- Keeps water and dirt out of the charge socket of a prosthetic knee. The wearer opens it about every other day, often with cold fingers, and must not lose it.
- Datum: the floor of the port in the calf cover, outward positive.
- Socket: flange 10.2 mm across, 1.5 high, in the middle.
- Port: a round recess, 13 across at the floor and 13.4 at 10 out.
- The cover's outer skin lies about 5 out at the port's centre and slopes inward below it: 4.2 out at the recess's lower edge, 4 out at 8.2 below the centre.
- A scoop for a fingertip runs to the left, seen from outside: 9 wide, 15 long from the port's centre, floor 3 out.
- A 1.9 hole, 8.2 below the centre, goes right through the cover and ends 2 inside the datum. Behind it the shank is clear to 20 inside the datum, for 2 round the hole's axis.
- Opened, the cap must come 10 clear and stay attached.
- Yearly need: 600.

The cap seals by its own squeeze, so it is moulded in soft TPE. The plug is 13.4 mm across, about 0.3 more than the recess at that depth, and rests on the socket's flange. A small chamfer starts it.

To open it, a flap 7 mm wide and 1.2 thick reaches 11.5 to the left over the scoop. Its underside is 4.3 out, so 1.3 mm is left for a fingernail, and its top lies about flush with the skin.

A tail 1.6 mm thick slides in the 1.9 hole. Its 2.6 barb sits 10 mm behind the cover's inner face when the cap is shut, and stops there when the cap is pulled out. The soft tail buckles when pushed, so the barb must be pulled through the hole. A plain tapered tip would end 2 mm ahead of the barb's shoulder, in a hole 6 mm long, and couldn't be gripped from inside. The tip therefore runs on as a pull tail 1.5 thick and 15 long: with the barb at the hole's mouth, 9 mm of it stand out behind the cover for pliers. The cap is fitted before the cover goes on the shank. Once the barb is through, the pull tail is cut off at the barb's tip, which then lies 14 inside the datum when the cap is shut, within the 20 that are clear.

The mould parts in the plane through the axes of plug and tail, which frees the barb, so no slide is needed. Parted at the flap's underside, it would have to strip the barb through 16 mm of 1.6 bore, squeezed to 38% of its section, and the tail would tear. The parting line crosses the plug's rim twice; flash there must stay under 0.05, which the squeeze takes up.

The part in build123d (millimetres):

```python
"""Port cap. A soft plug with a flap to lift it by, on a barbed tail that keeps it with the cover. z = 0 is the port's floor; z points outward, and y down."""

from build123d import *

WELL_FLOOR = 2
PORT_D = 13
FLAP_W, FLAP_X, FLAP_Y, FLAP_T = 7, 8, 4.3, 1.2
TETHER_D = 1.6
TETHER_BARB = 2.6
TETHER_Z = 8.2
TETHER_TRAVEL = 10
PULL_D, PULL_L = 1.5, 15  # the pull tail, cut off once the barb is through the cover


def half_section(*points):
    """The half section of a round piece about z, through (diameter, z) or (diameter, z, chamfer)."""
    with BuildSketch(Plane.XZ) as section:
        Polygon(*[(p[0] / 2, p[1]) for p in points], align=None)
        for d, z, size in (p for p in points if len(p) > 2):
            chamfer(section.vertices().sort_by_distance((d / 2, z, 0))[0], size)
    return section.sketch


def round_body(*points):
    return Solid.revolve(half_section(*points).face(), 360, Axis.Z)


barb = -WELL_FLOOR - TETHER_TRAVEL
with BuildPart() as cap:
    revolve(half_section((0, 1.5), (PORT_D + 0.4, 1.5, 0.3), (PORT_D + 0.4, FLAP_Y), (0, FLAP_Y)))
    with BuildSketch(Plane.XY.offset(FLAP_Y)):
        Circle(PORT_D / 2 - 0.5)
        SlotCenterPoint((FLAP_X / 2, 0), (FLAP_X, 0), FLAP_W)
        SlotCenterPoint((0, TETHER_Z / 2), (0, TETHER_Z), 2 * TETHER_D)
    extrude(amount=FLAP_T)
    with Locations((0, TETHER_Z)):
        add(round_body((0, barb - 2 - PULL_L), (PULL_D, barb - 2 - PULL_L), (PULL_D, barb - 2), (TETHER_BARB, barb - 0.4), (TETHER_BARB, barb), (TETHER_D, barb), (TETHER_D, FLAP_Y), (0, FLAP_Y)))

result = cap.part
```
